Hoses and the main cable of a flame-cutting head enter at the top, and this plate holds their fittings under a hood. Positions are in mm from the head's vertical axis, x rearward: four posts carry it by M6 screws at (100, ±52) and (228, ±30); a gas manifold hangs below on three M5 at 19 radius (0°, 120°, 240°), with an air fitting 15 across at the centre and three hose stems, up to 16.7 across, at 42 radius (60°, 180°, 300°); a connector at x = 62 needs a 32 × 64 opening and four M4 at (46/78, ±41.5); an M25 cable fitting sits at x = 126. Plugging in pushes down with 200 N, seal drag twists the manifold with 10 N m, the hood's inside leaves 74.5 round the nose and 250 to the rear, and 30 plates are needed a year.

A flat plate does the whole job, so I laser cut it from 6.35 mm 6061-T6 and drill and tap it in a jig. Its outline is a 62 mm nose radius with parallel sides, ending at x = 240, which stays 10 mm or more inside the hood.

The connector overhangs the front posts by 38 mm. Plugging gives 200 × 38 = 7,600 N mm there; across 124 mm less two 6.6 mm holes, the stress is 7,600 × 6 / (110.8 × 6.35²) = 10 MPa. The thickness is ample, and gives the connector's M4 screws 1.5 diameters of thread.

All four gas and air openings are 19 mm, which clears the largest stem by more than 1 mm a side. The connector window is 34 × 66 mm, 1 mm clear all round.

CAD program (build123d, mm):

```python
"""Inlet plate. x and y run from the head's vertical axis, as in the brief; the underside lies at z = 943."""

import math
from typing import NamedTuple
from build123d import *

BASE = Pos(0, 0, -109)  # places the screws in the whole head; the plate is drawn without it
THIN_PLATE = 6.35
PITCH = {3: 0.5, 4: 0.7, 5: 0.8, 6: 1, 8: 1.25}
CLEARANCE = {3: 3.4, 4: 4.5, 5: 5.5, 6: 6.6, 8: 9}
COUNTERBORE = {3: 6.5, 4: 8, 5: 9.5, 6: 11}
Z = Vector(0, 0, 1)
CUT = Mode.SUBTRACT


class Screws(NamedTuple):
    """A set of like screws. Each seat is where a head bears, with z toward the head; grip is the length down to the thread.
    The machine shakes them: all are set with medium thread locker."""

    name: str
    m: int
    length: float
    grip: float
    seats: list
    frame: Location = BASE
    standard: str = "ISO4762"


def polar(radius, angle):
    return radius * math.cos(math.radians(angle)), radius * math.sin(math.radians(angle))


def seat(point, way=Z):
    return Plane(point, z_dir=way).location


def circle_of(count, radius, z, start=0, way=Z):
    return [seat((*polar(radius, start + k * 360 / count), z), way) for k in range(count)]


def both(value):
    return -value, value


FLARE = 3.7
POSTS = [(x, y) for x, half in ((100, 52), (228, 30)) for y in both(half)]
INLET_Z = 943
INLET_R = 62
INLET_X = 240
INLET_TOP = INLET_Z + THIN_PLATE
CONNECTOR_X = 62
INLET_GLAND = seat((126, 0, INLET_TOP))
INLET_GLAND_D = 25
POST_SCREWS = Screws("Post screw", 6, 16, THIN_PLATE, [seat((x, y, INLET_TOP)) for x, y in POSTS])
CONNECTOR_SCREWS = Screws("Connector screw", 4, 10, 4, [seat((CONNECTOR_X + x, y, INLET_TOP + 4)) for x in both(16) for y in both(41.5)])
FEED_BEARINGS = (60, 180, 300)
RISER_R = 42
MANIFOLD_SCREWS = Screws("Manifold screw", 5, 16, THIN_PLATE, circle_of(3, 19, INLET_TOP))


def path(points, closed=False):
    """A wire through points; a third number rounds that corner."""
    with BuildLine() as line:
        Polyline(*[p[:2] for p in points], close=closed)
        for x, y, radius in (p for p in points if len(p) > 2):
            fillet(line.vertices().sort_by_distance((x, y, 0))[0], radius)
    return line.wire()


def outline(points):
    face = Face(path(points, closed=True))
    return face if face.normal_at().Z > 0 else -face


def oblong(x0, x1, y0, y1, radius=0):
    corner = (radius,) if radius else ()
    return outline([(x0, y0, *corner), (x1, y0, *corner), (x1, y1, *corner), (x0, y1, *corner)])


def nose(radius, x_end, flare=FLARE):
    """A round nose toward -x, and two straight flanks that run back to x_end."""
    x, y = polar(radius, 90 + flare)
    y_end = y + (x_end - x) * math.tan(math.radians(flare))
    with BuildLine() as line:
        Line((x_end, y_end), (x, y))
        ThreePointArc((x, y), (-radius, 0), (x, -y))
        Line((x, -y), (x_end, -y_end))
    return line.wire()


def nosed(radius, x_end, flare=FLARE):
    wire = nose(radius, x_end, flare)
    return Face(Wire([*wire.edges(), Edge.make_line(wire @ 1, wire @ 0)]))


def pad(face, low, high, plane=Plane.XY, mode=Mode.ADD):
    extrude(plane.offset(low) * face, high - low, dir=plane.z_dir, mode=mode)


def bored(seats, d, depth, above=0):
    """Flat-bottomed or through holes, from above each seat down to depth below it."""
    with Locations(*[s * Pos(0, 0, (above - depth) / 2) for s in seats]):
        Cylinder(d / 2, depth + above, mode=CUT)


def drilled(seats, d, depth):
    """Blind holes that end in the drill's point."""
    bored(seats, d, depth)
    with Locations(*[s * Pos(0, 0, -depth - 0.15 * d) for s in seats]):
        Cone(0, d / 2, 0.3 * d, mode=CUT)


def blind_thread(seats, m, engaged, pitch=None):
    pitch = pitch or PITCH[m]
    drilled(seats, round(m - pitch, 1), engaged + 3.5 * pitch)
    bored(seats, m, engaged + 1.5 * pitch)


def clearance(screws, sunk=0):
    bored(screws.seats, CLEARANCE[screws.m], screws.grip + 0.2, 0.2)
    if sunk:
        bored(screws.seats, COUNTERBORE[screws.m], 0, sunk)


def tapped(screws, through=0):
    mouths = [s * Pos(0, 0, -screws.grip) for s in screws.seats]
    if through:
        bored(mouths, screws.m, through)
    else:
        blind_thread(mouths, screws.m, screws.length - screws.grip)


with BuildPart() as part:
    pad(nosed(INLET_R, INLET_X, 0), INLET_Z, INLET_TOP)
    pad(oblong(CONNECTOR_X - 17, CONNECTOR_X + 17, -33, 33, 4), INLET_Z, INLET_TOP, mode=CUT)
    bored([seat((*polar(RISER_R, a), INLET_TOP)) for a in FEED_BEARINGS] + [seat((0, 0, INLET_TOP))], 19, THIN_PLATE)
    bored([INLET_GLAND], INLET_GLAND_D, THIN_PLATE)
    clearance(POST_SCREWS)
    clearance(MANIFOLD_SCREWS)
    tapped(CONNECTOR_SCREWS, THIN_PLATE)

result = part.part
```
